- Driven chain wheel that charges the closing spring of a circuit breaker, one turn for each closing, 10,000 times.
- Drive: chain 06B-1 from an 11-tooth wheel; motor 15 N m at 20 rpm. The spring asks 31 N m at the cam shaft, and a full turn may take 10 s. A stalled motor may give 70 N m there.
- It runs loose on a hub of Ø25.94, between two faces 8 apart; the chain's middle plane lies 3 in front of the rear one.
- A pawl on its back pushes a dog at about 17.8 from the axis. From the axis, the pawl's pin (shank Ø7.03) sits at 18.5/-20.5 and the post of its spring (Ø6.03) at 14.8/18.6; both are pressed in.
- A fixed stud comes within 52 of the axis.
- Dry gas, little grease, no maintenance; 3,000 pieces a year.

The number of teeth follows from torque and time. With 30 teeth and an assumed 0.93 for the chain, the motor gives 15 x 30/11 x 0.93 = 38 N m against 31, and a turn takes 3 x 30/11 = 8.2 s of the 10. The tips reach radius 48.6, which leaves 3.4 to the stud.

The teeth are 5.2 wide, to run inside the chain's 5.72. That is short for pressed-in pins: a stalled motor loads the pawl's pin with 70 / 0.0178 = 3.9 kN. So a Ø76 hub stands 2.2 proud on the front and makes the wheel 7.4 thick where the pins sit. It ends at radius 38, inside the chain's plates, which reach in to 41.2. In the 8 mm room 0.6 is left as end play.

The bore is 26, with 0.06 of play on its hub. I turn the blank from C45, mill the teeth and ream the two pin holes. Blackening helps to hold a film of grease on teeth and bore.

CAD program (CadQuery, mm):

```python
"""Large sprocket. z = 0 is the chain's middle plane, and the front lies toward +z.

Seen from the front, the wheel is drawn turned 195 degrees clockwise from the places in the brief.
"""

import math
import cadquery as cq


def polar(radius, angle, at=(0, 0)):
    return at[0] + radius * math.cos(math.radians(angle)), at[1] + radius * math.sin(math.radians(angle))


def heading(a, b):
    return math.degrees(math.atan2(b[1] - a[1], b[0] - a[0]))


def turned(point, angle, at=(0, 0)):
    return polar(math.hypot(*point), heading((0, 0), point) + angle, at)


CHAIN_PITCH = 9.525
SPROCKET_TEETH = (11, 30)
TOOTH_W, TOOTH_SEAT = 5.2, 3.25  # teeth ISO 606 06B
LARGE_HUB = (76, 4.8)
DOG_HUB = (26, 14)
MOTOR_PAWL_AT = (18.5, -20.5)
MOTOR_PAWL_BACK = 12
MOTOR_PAWL_PIN = (7, 9)
MOTOR_PAWL_SPAN = 28
MOTOR_PAWL_HOOK = turned((10, 11), MOTOR_PAWL_BACK)
MOTOR_PAWL_ANCHOR = polar(MOTOR_PAWL_SPAN, 90 + MOTOR_PAWL_BACK, turned(MOTOR_PAWL_HOOK, 0, MOTOR_PAWL_AT))
SPROCKET_POST = 6
SPROCKET_POST_AT = polar(-5.5, MOTOR_PAWL_BACK, MOTOR_PAWL_ANCHOR)
CLOSING_ANGLE = 195


def pitch_radius(teeth):
    return CHAIN_PITCH / 2 / math.sin(math.pi / teeth)


def tooth_gap():
    """About the middle of a roller, open toward +x."""
    ra, rb, b = TOOTH_SEAT, 2 * TOOTH_SEAT, (8, 0)
    flare = math.degrees(math.acos((ra - rb) / b[0]))
    return (
        cq.Workplane("XY")
        .moveTo(*polar(ra, flare))
        .threePointArc((-ra, 0), polar(ra, -flare))
        .lineTo(*polar(rb, -flare, b))
        .threePointArc((b[0] + rb, 0), polar(rb, flare, b))
        .close()
        .extrude(TOOTH_W / 2, both=True)
    )


def sprocket_blank(teeth, *hub):
    """Its rim thins toward the tips of the teeth; hub: the section from the rim's front round to its back."""
    tip, half = pitch_radius(teeth) + 3, TOOTH_W / 2
    rim = [(tip - 3, -half), (tip, 0.8 - half), (tip, half - 0.8), (tip - 3, half)]
    return cq.Workplane("XZ").polyline(rim + list(hub)).close().revolve(360, (0, 0), (0, 1))


def large_blank():
    (hub, length), bore = LARGE_HUB, DOG_HUB[0] / 2
    return sprocket_blank(SPROCKET_TEETH[1], (hub / 2, TOOTH_W / 2), (hub / 2, length), (bore, length), (bore, -TOOTH_W / 2))


def tooth_gaps(teeth):
    gap = tooth_gap().val()
    return (
        cq.Workplane("XY")
        .polarArray(pitch_radius(teeth), 0, 360, teeth)
        .eachpoint(lambda loc: gap.moved(loc))
    )


def sprocket_holes():
    """For the pin of the motor pawl and the post of its spring: diameter, mouth on the hub."""
    return [(d, (*turned(at, -CLOSING_ANGLE), LARGE_HUB[1])) for d, at in ((MOTOR_PAWL_PIN[0], MOTOR_PAWL_AT), (SPROCKET_POST, SPROCKET_POST_AT))]


sprocket = large_blank().cut(tooth_gaps(SPROCKET_TEETH[1]))
for d, mouth in sprocket_holes():
    sprocket = sprocket.cut(cq.Workplane("XY", origin=mouth).circle(d / 2).extrude(-DOG_HUB[1]))

result = sprocket
```
